In a robot mower the cutter rides up and down on two rods, driven by a screw. This part holds the upper ends of it all. Positions are from the screw's axis, x forward; heights are from two seats on the tub at (2, ±64), each with a 4.2 mm screw.

The 8 mm rods stand at (-38, ±48) and end at 61, with a 2 mm rubber ring on each. The rising carriage must be stopped at 52. A 625 bearing (16 x 5 mm) holds the screw from 55 to 60 and takes 43 N upward. The lift motor, 37 mm across and 66 long, hangs with its face at 58 and its shaft at (-32, 0); it has a 12 mm boss and six M3 threads on a 31 mm circle about (-39, 0), one of them straight ahead. It turns the screw through module 1 gears, 40 teeth on the motor and 24 on the screw, whose undersides are at 67. A sensor board needs screws at (-15, 44) and (7, 44), at height 68. Dry interior, 10,000 a year.

Rods, screw and motor must keep their distances, so one piece locates them all. Moulding it in glass-filled PA6 gives every seat in one shot.

The form is a bridge: a 3 mm plate with a 5 mm deep rim on two hollow legs. The screws go down inside the legs to their feet, where a driver reaches them from above. The 43 N acts midway between legs 128 mm apart and bends the plate with only 1.4 N m, so stiffness and true seats matter more than strength.

One rod has a round socket. The other has a slot 1 mm longer across the mower, so the carriage sets the spacing and can't bind. Each socket leaves 1.5 mm above its rod, which squeezes the rubber ring and stops rattle. The socket rims reach down to 52 and serve as the carriage's upper stop. A shoulder above the bearing takes the screw's upward push.

The model, in CadQuery:

```python
"""Lift frame. A bridge over the lift: it holds the rods' tops, the screw's upper bearing, the motor and the height board.

x forward, y left, z up, origin on the ground under the mower's rear axle. The brief's datum, on the screw's axis and level with the seats, is at (104, 0, 121).
"""

import math
import cadquery as cq

WALL = 3
THIN = 2.5
DRAFT, FINE_DRAFT = 1.5, 0.7
BIG, MID, SMALL, TINY = 4.2, 3.5, 2.9, 2.5
BOSS_D = {BIG: 8.6, MID: 7.2, SMALL: 6}
PILOT_D = {BIG: 3.3, MID: 2.8, SMALL: 2.3, TINY: 2}
CLEAR_D = {BIG: 4.7, MID: 4, SMALL: 3.3, 3: 3.4, 4: 4.5, 5: 5.5, 6: 6.6}
PRESS = 0.08
SLIP = 0.15
SIDES = (-1, 1)
CUT_RANGE = (20, 70)
DECK_TOP = 102
SCREW_X = 104
RODS, ROD_D, ROD_Z, ROD_L = [(66, s * 48) for s in SIDES], 8, 62, 120
ROD_SLOT, ROD_END_GAP = 1, 1.5  # the left rod stands in slots, so that the carriage sets the distance; an O-ring presses each rod down
FRAME_Z, FRAME_FOOT, FRAME_LEGS = 179, 121, [(106, s * 64) for s in SIDES]
FRAME_PLAN = ((42, 24), (56, 60), (98, 78), (120, 78))
MODULE = 1
MOTOR_TEETH = 40
SCREW_TEETH = 24
LIFT_MOTOR_X = SCREW_X - MODULE * (MOTOR_TEETH + SCREW_TEETH) / 2
HEIGHT_AT = (100, 35, 189)
HEIGHT_HOLES = [(s * 11, 9) for s in SIDES]
BEARINGS = {"6801": (12, 14.9, 21, 5), "625": (5, 8.5, 16, 5)}  # ISO 15: bore, inner ring, outside, width
GEAR_MOTOR_SPUR_OFF = 7  # shaft from the gearbox's middle
GEAR_MOTOR_SPUR_RING = 31  # circle of the six M3 threads, diameter


def tan(angle):
    return math.tan(math.radians(angle))


def closed(half):
    """A symmetric outline, anticlockwise, from its left half given from tail to nose."""
    return [(x, -y) for x, y in half] + list(half[::-1])


def shifted(at, points):
    return [(at[0] + x, at[1] + y) for x, y in points]


def turned(*profile):
    """A body of revolution about z through (radius, z)."""
    return cq.Workplane("XZ").polyline(profile).close().revolve(360, (0, 0, 0), (0, 1, 0))


def rod(d, z0, z1):
    return cq.Workplane("XY", origin=(0, 0, z0)).circle(d / 2).extrude(z1 - z0)


def post(d, tip, root, draft=FINE_DRAFT):
    """A boss of diameter d at its tip, which thickens toward its root."""
    return turned((0, tip), (d / 2, tip), (d / 2 + abs(root - tip) * tan(draft), root), (0, root))


def pilot(size, mouth, depth):
    """The cored hole for a thread-forming screw, with its lead-in; depth is negative downward."""
    r, way = PILOT_D[size] / 2, math.copysign(1, depth)
    return turned((0, mouth), (r + 0.4, mouth), (r, mouth + 0.5 * way), (r - abs(depth) * tan(FINE_DRAFT), mouth + depth), (0, mouth + depth))


def seat(d, mouth, depth):
    """A straight bore for a bearing, bush, insert or pin, with its lead-in."""
    way = math.copysign(1, depth)
    return turned((0, mouth), (d / 2 + 0.4, mouth), (d / 2, mouth + 0.5 * way), (d / 2, mouth + depth), (0, mouth + depth))


def rod_sockets(mouth, floor):
    """A round socket for the right guide rod and a slot for the left one; each is narrowest at its floor."""
    return (
        cq.Workplane("XY", origin=(0, 0, floor))
        .pushPoints(RODS[:1])
        .circle((ROD_D + SLIP) / 2)
        .pushPoints(RODS[1:])
        .slot2D(ROD_SLOT + ROD_D + SLIP, ROD_D + SLIP, 90)
        .extrude(mouth - floor, taper=-0.6)
    )


def spread(body, points):
    return cq.Workplane("XY").pushPoints(points).eachpoint(lambda loc: body.val().moved(loc))


def outline(points, radius, grow, z):
    """An anticlockwise polygon with round corners, grown all round."""
    corners = []
    for a, b, c in zip(points[-1:] + points[:-1], points, points[1:] + points[:1]):
        a, b, c = cq.Vector(*a), cq.Vector(*b), cq.Vector(*c)
        u, v = (b - a).normalized(), (c - b).normalized()
        corners.append(b + cq.Vector(u.y + v.y, -u.x - v.x, 0) * (grow / (1 + u.dot(v))) + cq.Vector(0, 0, z))
    wire = cq.Wire.makePolygon(corners, close=True)
    return wire.fillet2D(radius + grow, wire.Vertices())


def drafted(points, radius, tip, root, grow=0, draft=DRAFT):
    """A prism whose outline is grown by `grow` at its root, and narrows toward its tip."""
    wires = [outline(points, radius, grow - abs(root - z) * tan(draft), z) for z in (root, tip)]
    return cq.Workplane(obj=cq.Solid.makeLoft(wires, True))


FRAME_TOP = FRAME_Z + WALL
TOP_BEARING_Z = FRAME_Z - 3

plan, bearing = closed(FRAME_PLAN), BEARINGS["625"]
highest = CUT_RANGE[1] + DECK_TOP + 1
height_screws = shifted(HEIGHT_AT, HEIGHT_HOLES)

lift_motor_screws = (
    cq.Workplane("XY", origin=(LIFT_MOTOR_X - GEAR_MOTOR_SPUR_OFF, 0, FRAME_Z))
    .polarArray(GEAR_MOTOR_SPUR_RING / 2, 60, 360, 3)
    .circle(CLEAR_D[3] / 2)
    .extrude(WALL)
)

frame = (
    drafted(plan, 8, FRAME_Z - 5, FRAME_TOP)
    .cut(drafted(plan, 8, FRAME_Z, FRAME_Z - 5, -THIN))
    .union(spread(post(17, FRAME_FOOT, FRAME_Z, DRAFT), FRAME_LEGS))
    .union(spread(post(ROD_D + 6.4, highest, FRAME_Z), RODS))
    .union(post(bearing[2] + 5.6, TOP_BEARING_Z, FRAME_Z).translate((SCREW_X, 0, 0)))
    .union(spread(post(ROD_D + 6, FRAME_TOP + 3.5, FRAME_TOP, DRAFT), RODS))
    .union(post(bearing[2] + 5, FRAME_TOP + 1.5, FRAME_TOP, DRAFT).translate((SCREW_X, 0, 0)))
    .union(spread(post(BOSS_D[SMALL], HEIGHT_AT[2], FRAME_TOP), height_screws))
    .cut(spread(post(12, FRAME_FOOT + WALL, FRAME_TOP, DRAFT), FRAME_LEGS))
    .cut(spread(rod(CLEAR_D[BIG], FRAME_FOOT, FRAME_Z), FRAME_LEGS))
    .cut(rod_sockets(highest, ROD_Z + ROD_L + ROD_END_GAP))
    .cut(seat(bearing[2] - PRESS, TOP_BEARING_Z, bearing[3]).translate((SCREW_X, 0, 0)))  # 625 bearing
    .cut(rod(13, FRAME_Z, FRAME_TOP + 2).translate((SCREW_X, 0, 0)))
    .cut(rod(12.3, FRAME_Z, FRAME_TOP).translate((LIFT_MOTOR_X, 0, 0)))
    .cut(lift_motor_screws)
    .cut(spread(pilot(SMALL, HEIGHT_AT[2], -8.5), height_screws))
)

result = frame
```
